- Carries a focuser's pinion in its middle and a finger knob on each end.
- Datum: the middle of the shaft.
- Pinion: brass, 7.94 mm wide, bore 4.98 mm; it must not slip.
- Bearings: an open slot 5.1 mm wide in an aluminium body, from 4 to 11 mm on each side. A leaf spring presses the shaft into it and brakes it.
- Knobs: ABS, with bores of 4.0 mm, 9.5 mm deep. Their rims have a radius of 15 mm and start 1 mm outside the knob's inner face.
- The rims must clear the body, a cylinder of 33.1 mm radius whose axis crosses the shaft's direction at right angles, 35.6 mm away.
- Torque: 50 Nmm. Dew.
- Yearly volume: 3,000.

The knobs' clearance sets the length. A rim comes within 35.6 - 15 = 20.6 mm of the body's axis, where the body is √(33.1² - 20.6²) = 25.9 mm wide to each side. I put the shoulders for the knobs 26 mm out, which holds the rims 1.1 mm clear. With 9 mm of grip in each knob, the shaft is 70 mm long.

It is turned from stainless steel 303, which resists dew and runs well under the leaf spring. The middle is 5 mm across, free in the slot and 0.02 mm over the pinion's bore for a press fit. The ends step down to 4.04 mm, a press fit of 0.04 mm in the softer ABS, and the steps stop the knobs at the right place. Small chamfers lead them on.

Torque hardly matters: 50 Nmm gives 4 MPa in the thin ends.

CAD program (OpenSCAD, mm):

```openscad
// Pinion shaft.

$fn = 96;

shaft_d = 5;
shaft_l = 70;
shaft_end = 4.04;
shaft_grip = 9;
chamfer = 0.4;

// Half profile: thin chamfered ends, thicker middle
rotate_extrude()
    polygon([
        [0, -shaft_l / 2],
        [shaft_end / 2 - chamfer, -shaft_l / 2],
        [shaft_end / 2, -shaft_l / 2 + chamfer],
        [shaft_end / 2, -shaft_l / 2 + shaft_grip],
        [shaft_d / 2, -shaft_l / 2 + shaft_grip],
        [shaft_d / 2, shaft_l / 2 - shaft_grip],
        [shaft_end / 2, shaft_l / 2 - shaft_grip],
        [shaft_end / 2, shaft_l / 2 - chamfer],
        [shaft_end / 2 - chamfer, shaft_l / 2],
        [0, shaft_l / 2]
    ]);
```
